When the last lock of a checkweigher's rear door is opened, the door must not drop on anyone's feet. Two of these parts stand out from the rear wall, pass through the door's top corners and hold it until it is lifted off. They also bring it back to its right height when it is pushed shut.

The datum is the wall's outside face. The wall is 3 mm thick and has a 6.1 hole for the part. The door is 1.5 sheet with a hole of 8.4, and its outer face is 23 from the wall when locked. Unlocked, its foam gasket pushes it out by about 2. The person then draws it a little further, where it should hang securely, and takes it off by lifting it slightly.

The door weighs about 60 N, half on each part. They stand outside the seal and get wet daily. Yearly need: 600.

Holding the door and setting its height are done by one turned profile. Up to 23 mm from the wall the peg is 7.94 in diameter, so the locked door sits on it with less than 0.5 mm of play. Beyond that, a ramp 2.5 long leads down to a neck of 4.5 diameter and 2.5 length. The unlocked door drops into this neck, and the head beyond it keeps it from sliding off. Lifted by some 2 mm, it passes over the head. Pushed shut, it climbs the ramp back to its height.

A spigot of 6 mm goes through the wall and is welded there. With the door against the head, it bears 30 N × 27 mm = 810 N·mm, or 38 MPa, which is little for 304 stainless.

The body keeps the surface of the bright bar, so only head, neck, ramp and spigot are turned. The head's edge is chamfered by 1 mm to find the door's hole.

The part in build123d (millimetres):

```python
"""Door peg. Stands on the rear wall, outside the seal. Unlocked, the door hangs in its neck; the ramp lifts the door into place again."""

from itertools import pairwise
from build123d import *

SHEET = 3.04
REAR_X = 602
DOOR_X = 625
PEG_D = 7.938
PEG_SPIGOT_D = 6
PEG_NECK_D, PEG_RAMP, PEG_NECK_L, PEG_HEAD_L = 4.5, 2.5, 2.5, 2


def outline(plane, corners):
    """A closed sketch through corners (u, v) or (u, v, radius)."""
    points = [corner[:2] for corner in corners]
    if sum(a[0] * b[1] - a[1] * b[0] for a, b in pairwise(points + points[:1])) < 0:
        points.reverse()
    with BuildSketch(plane) as sketch:
        Polygon(*points, align=None)
        for u, v, *radius in corners:
            if radius:
                fillet(sketch.vertices().sort_by_distance((u, v, 0))[0], radius[0])
    return sketch.sketch


def turned(profile, mode=Mode.ADD):
    """Revolves a profile of (radius, z) about z."""
    revolve(outline(Plane.XZ, profile), Axis.Z, mode=mode)


r, neck, spigot, face = PEG_D / 2, PEG_NECK_D / 2, PEG_SPIGOT_D / 2, DOOR_X - REAR_X
head = face + PEG_RAMP + PEG_NECK_L
tip = head + PEG_HEAD_L
with BuildPart() as peg:
    turned([(0, -SHEET), (spigot - 0.4, -SHEET), (spigot, 0.4 - SHEET), (spigot, 0), (r, 0), (r, face), (neck, face + PEG_RAMP), (neck, head), (r, head),
            (r, tip - 1), (r - 1, tip), (0, tip)])

result = peg.part
```
